Shaft for a 0.37 kW motor at 1,400 rpm. Zero is the mounting face, positive toward the fan.

The driven gear takes an IEC 71 end: 14 mm diameter, 30 mm long, 5 mm key, M5 thread in the end. Both bearings have a 15 mm bore and are 11 mm wide, from 8 to 19 and from 148 to 159. Seal lips run on 15 mm just outside each. The rotor core has a 22 mm bore and lies from 53 to 123; it is pressed on from the drive end and must stop there exactly. The fan's hub is 16 mm long, starts at 171, and has a 14 mm bore with a flat 5.5 mm from the axis.

Rated torque is 2.5 Nm; as the motor starts or nears a stall it peaks at about 2.5 times that, 6.3 Nm. The rotor weighs about 2 kg and runs with only 0.25 mm of air round it. Its outside is ground after pressing, on this shaft. We make 20,000 motors a year.

Strength is no issue here. Beside the 3 mm keyway 11 mm is left, and the peak of 6.3 Nm makes about 24 MPa there. Stiffness guards the 0.25 mm air gap, so between the bearings the shaft grows to 20 mm and more. On a 140 mm span the rotor's 20 N bends it by less than 0.001 mm.

It is turned from C45 bar, then the seats are ground. Diameters rise from both ends to a 25 mm collar at 123 to 128, which stops the core. The core's seat is 22.06 mm, a press fit of 0.06 mm. The bearing seats are 15.01 mm and run on under the seal lips.

The drive end has a keyway for a 20 mm key and an M5 thread. The fan end has a milled flat that turns the fan, a circlip groove just behind its hub, and a 60 degree centre hole. Held in a collet at the drive end and on that centre, the finished rotor can be ground true to its own bearings.

The model, in build123d:

```python
"""Rotor shaft."""

from math import copysign, radians, tan
from build123d import *

def stepped(start, z, steps, end, lead=None, edge=0.5):
    """Turned outline: a face from diameter start at z, chamfered steps (diameter, to z), and a face to diameter end. The first may have a lead-in (rise, length)."""
    points = [(start / 2, z)]
    for d, to in steps:
        rise = d / 2 - points[-1][0]
        c, run = lead or [edge if abs(rise) > 2 * edge else abs(rise)] * 2
        points += [(d / 2 - copysign(c, rise), z), (d / 2, z + copysign(run, to - z)), (d / 2, to)]
        z, lead = to, None
    return list(dict.fromkeys((round(r, 4), round(h, 4)) for r, h in points + [(end / 2, z)]))


TIGHT = 0.06
SEAT = 0.01
PITCH = {3: 0.5, 4: 0.7, 5: 0.8, 6: 1, 8: 1.25, 16.66: 1.337, 20: 1.5}
CENTRE_DEPTH = 2.5
BEARINGS = {6010: (50, 80, 16), 7305: (25, 62, 17), 7206: (30, 62, 16), 6004: (20, 42, 12), 6001: (12, 28, 8), 6202: (15, 35, 11), 637: (7, 26, 9)}
KEYS = {5: (5, 5, 3, 2.3), 6: (6, 6, 3.5, 2.8), 8: (8, 7, 4, 3.3)}
BACK = Plane((0, 0, 0), (1, 0, 0), (0, 0, -1))
FRAME_FROM = 31
FRAME_TO = 145
FRAME_MID = (FRAME_FROM + FRAME_TO) / 2
DRIVE_SEAT = 8
REAR_BEARING = 3
STACK = 70
ROTOR_BORE = 22
STACK_AT = FRAME_MID - STACK / 2
MOTOR_SHAFT, MOTOR_STUB, MOTOR_KEY, ROTOR_COLLAR = 14, 30, 20, 25  # IEC 71 shaft end, 14 x 30
FAN_AT = 171
FAN_HUB = 16
FAN_FLAT = 5.5
SHAFT_END = 191
ROTOR_FRONT = stepped(0, -MOTOR_STUB, [(MOTOR_SHAFT, 0), (15 + SEAT, DRIVE_SEAT + BEARINGS[6202][2]), (20, STACK_AT), (ROTOR_BORE + TIGHT, STACK_AT + STACK)], ROTOR_COLLAR)
ROTOR_REAR = stepped(0, SHAFT_END, [(MOTOR_SHAFT, FAN_AT), (15 + SEAT, FRAME_TO + REAR_BEARING), (20, STACK_AT + STACK + 5)], ROTOR_COLLAR)
FAN_CLIP, END_THREAD = (13.4, FAN_AT + FAN_HUB + 0.2, 1.1), 12.5


def turned(outline):
    with BuildPart() as part:
        with BuildSketch(Plane.XZ):
            Polygon(*outline, align=None)
        revolve(axis=Axis.Z)
    return part.part


def tube(bore, d, z0, z1):
    return turned([(bore / 2, z0), (d / 2, z0), (d / 2, z1), (bore / 2, z1)])


def tap_drill(d):
    return round(d - PITCH[d] + 0.01, 1)


def drill_depth(d, depth):
    return depth + 1.6 * PITCH[d]


def tapped(d, depth):
    r, floor = tap_drill(d) / 2, -drill_depth(d, depth)
    return turned([(0, 1), (d / 2, 1), (d / 2, -depth), (r, -depth), (r, floor), (0, floor - r / tan(radians(70)))])


def centre_hole(z, way):
    """A 60 degree centre in the end face at z."""
    return turned([(0, z), (CENTRE_DEPTH * tan(radians(30)), z), (0, z - way * CENTRE_DEPTH)])


def at(shape, places=((0, 0),), on=Plane.XY):
    """Copies of a shape at places on a plane."""
    return [getattr(on, "location", on) * Pos(*place) * shape for place in places]


def join(*features, mode=Mode.ADD):
    """Adds features, or lists of them, to the piece in hand."""
    add([one for feature in features for one in (feature if isinstance(feature, list) else [feature])], mode=mode)


def cut(*features):
    join(*features, mode=Mode.SUBTRACT)


def make_key(key, length):
    with BuildPart() as part:
        with BuildSketch(Plane.YZ):
            SlotOverall(length, KEYS[key][0], rotation=90)
        extrude(amount=KEYS[key][1])
    return part.part


def key_place(d, key, z):
    return Pos(d / 2 - KEYS[key][2], 0, z)


def clip_groove(d, z, width):
    return tube(d, d + 4, z, z + width)


MOTOR_KEY_AT = key_place(MOTOR_SHAFT, 5, -MOTOR_STUB / 2 - 1)

with BuildPart() as part:
    add(turned(ROTOR_FRONT + ROTOR_REAR[::-1]))
    cut(at(tapped(5, END_THREAD), on=BACK.offset(MOTOR_STUB)), MOTOR_KEY_AT * make_key(5, MOTOR_KEY), clip_groove(*FAN_CLIP), centre_hole(SHAFT_END, 1),
        Pos(FAN_FLAT, -10, FAN_AT) * Solid.make_box(5, 20, SHAFT_END - FAN_AT))  # the flat drives the fan

result = part.part
```
